This wall closes the front half of a mobile robot's base indoors, and carries the controls at its nose; 50 are needed a year. Measured from the floor under the drive axle, x forward, it lies against a floor plate at z 22 to 32 with sides at y ±240, corners of R73 and a nose of R293 about x = 113, tapped M4 at z 27 on each side at x 94 and 180, and on the nose at ±24°. A bumper bar over z 20 to 34 takes knocks, a cover hides the wheel opening's edge out to R102 about x 0, z 85 (tyre 160 mm), a 5 mm aluminium bar sits on the top edge below a scanner's view that starts at z 155, and the nose takes a 90 x 25 mm camera's view at z 74, a 22 mm stop button at 20° and z 115, and two level 61 x 15 mm lamp lenses at ±37° and z 115.

The bumper takes the knocks, so this wall only has to hold its shape and its fittings. I use 2 mm aluminium 5052: it rolls to these radii, and the top bar can be welded to it. All openings are laser-cut in the flat, then the sheet is rolled into one U with no seam across the nose.

- The top edge is at z 150, which leaves 5 mm for the bar under the scanner's view.
- The wheel opening is R88, so the arch cover laps its edge by 14 mm and the cut never shows.
- The camera window is 92 x 30 mm, the button hole 22.3 mm, and the lamp slots 62 x 16 mm, about 0.4 mm clear round each lens.
- Six 4.5 mm holes meet the plate's M4 threads.

At 50 a year a press tool for this shape would not pay.

CAD program (FreeCAD, mm):

```python
"""Skirt front."""

import math
import FreeCAD as App
import Part
from FreeCAD import Vector

CLEAR = {4: 4.5}
BASE_HALF_L, BASE_HALF_W = 408, 242
BASE_END_R, BASE_END_ANGLE, BASE_CORNER_R = 295, 48, 75
BASE_END_X = BASE_HALF_L - BASE_END_R
FLOOR_Z = 22
SKIRT_T, SKIRT_TOP = 2, 150
RIM_Z, RIM_SCREW_X, RIM_SCREW_ANGLE = 27, 180, 24
ARCH_Z = 85
ARCH_ROOM_R = 91
ARCH_SCREW_X = 94
WINDOW_W, WINDOW_H, WINDOW_Z = 92, 30, 74
STOP_HOLE = 22.3
STOP = (20, 115)  # angle round the end and height of the stop button
LIGHT = (37, 115, 62)  # angle, height and length of the light strips
LIGHT_W = 16
UP = Vector(0, 0, 1)


def drill(shape, places, d, depth, above=0.0):
    """Holes that go in against each place's outward direction."""
    return shape.cut([Part.makeCylinder(d / 2, depth + above, point - out * depth, out) for point, out in places])


def rim_edges(inset, x_from):
    """One end of the base's outline, from x_from round to x_from."""
    a = math.radians(BASE_END_ANGLE)
    end_r, corner_r = BASE_END_R - inset, BASE_CORNER_R - inset
    half = BASE_HALF_W - inset
    corner = BASE_END_X + end_r / math.cos(a) - half * math.tan(a)
    corner_x = corner - corner_r * math.tan((math.pi / 2 - a) / 2)
    corner_y = half - corner_r
    middle = (math.pi / 2 + a) / 2

    sides, ends = [], []
    for s in (-1, 1):
        side = Vector(corner_x, s * half, 0)
        mid = Vector(corner_x + corner_r * math.cos(middle), s * (corner_y + corner_r * math.sin(middle)), 0)
        slant = Vector(corner_x + corner_r * math.cos(a), s * (corner_y + corner_r * math.sin(a)), 0)
        end = Vector(BASE_END_X + end_r * math.cos(a), s * end_r * math.sin(a), 0)
        sides.append([
            Part.LineSegment(Vector(x_from, s * half, 0), side).toShape(),
            Part.Arc(side, mid, slant).toShape(),
            Part.LineSegment(slant, end).toShape(),
        ])
        ends.append(end)
    tip = Part.Arc(ends[0], Vector(BASE_END_X + end_r, 0, 0), ends[1]).toShape()
    return sides[0] + [tip] + sides[1][::-1]


def on_end(angle, z):
    """A place on the round end of the skirt, looking outward."""
    a = math.radians(angle)
    out = Vector(math.cos(a), math.sin(a), 0)
    return Vector(BASE_END_X, 0, z) + out * BASE_END_R, out


def on_sides(x, z):
    return [(Vector(x, s * BASE_HALF_W, z), Vector(0, s, 0)) for s in (1, -1)]


def rim_screws():
    return on_sides(RIM_SCREW_X, RIM_Z) + [on_end(s * RIM_SCREW_ANGLE, RIM_Z) for s in (1, -1)]


def arch_room():
    """The room for the wheel arch, right across the skirt."""
    r, y = ARCH_ROOM_R - 3, -300
    left, right = Vector(-r, y, ARCH_Z), Vector(r, y, ARCH_Z)
    low_left, low_right = Vector(-r, y, 0), Vector(r, y, 0)
    wire = Part.Wire([
        Part.Arc(left, Vector(0, y, ARCH_Z + r), right).toShape(),
        Part.LineSegment(right, low_right).toShape(),
        Part.LineSegment(low_right, low_left).toShape(),
        Part.LineSegment(low_left, left).toShape(),
    ])
    return Part.Face(wire).extrude(Vector(0, 600, 0))


def camera_window():
    half = math.degrees(WINDOW_W / 2 / BASE_END_R)
    window = end_band(BASE_END_R - 8, BASE_END_R + 8, WINDOW_Z - WINDOW_H / 2, WINDOW_Z + WINDOW_H / 2, -half, 2 * half)
    radial = [e for e in window.Edges if isinstance(e.Curve, Part.Line) and e.BoundBox.ZLength < 0.1]
    return window.makeFillet(4, radial)


def light_slot(angle, z, length):
    """The opening for a light strip, lying along the round end."""
    x, r = BASE_HALF_L - 10, LIGHT_W / 2
    y = length / 2 - r
    a, b = Vector(x, -y, z - r), Vector(x, y, z - r)
    c, d = Vector(x, y, z + r), Vector(x, -y, z + r)
    wire = Part.Wire([
        Part.LineSegment(a, b).toShape(),
        Part.Arc(b, Vector(x, y + r, z), c).toShape(),
        Part.LineSegment(c, d).toShape(),
        Part.Arc(d, Vector(x, -y - r, z), a).toShape(),
    ])
    strip = Part.Face(wire).extrude(Vector(20, 0, 0))
    return strip.rotated(Vector(BASE_END_X, 0, 0), UP, angle)


def cut_end_fittings(skirt):
    """The openings for the camera, the buttons and the lamps."""
    skirt = skirt.cut(camera_window())
    skirt = drill(skirt, [on_end(*STOP)], STOP_HOLE, 8, 8)
    angle, z, length = LIGHT
    for s in (1, -1):
        skirt = skirt.cut(light_slot(s * angle, z, length))
    return skirt


def make_skirt():
    low, high = [
        Part.LineSegment(Vector(0, s * BASE_HALF_W, 0), Vector(0, s * (BASE_HALF_W - SKIRT_T), 0)).toShape()
        for s in (-1, 1)
    ]
    wire = Part.Wire(rim_edges(0, 0) + [high] + rim_edges(SKIRT_T, 0)[::-1] + [low])
    face = Part.Face(wire)
    face.translate(Vector(0, 0, FLOOR_Z))
    skirt = face.extrude(Vector(0, 0, SKIRT_TOP - FLOOR_Z))
    skirt = skirt.cut(arch_room())
    skirt = drill(skirt, rim_screws() + on_sides(ARCH_SCREW_X, RIM_Z), CLEAR[4], 4, 1)
    return cut_end_fittings(skirt)


def end_band(r0, r1, z0, z1, start, sweep_angle):
    """Part of a ring about the centre of the base's round end."""
    corners = [(r0, z0), (r0, z1), (r1, z1), (r1, z0), (r0, z0)]
    section = Part.Face(Part.makePolygon([Vector(BASE_END_X + r, 0, z) for r, z in corners]))
    centre = Vector(BASE_END_X, 0, 0)
    return section.rotated(centre, UP, start).revolve(centre, UP, sweep_angle)


result = make_skirt()
Part.show(result)
```
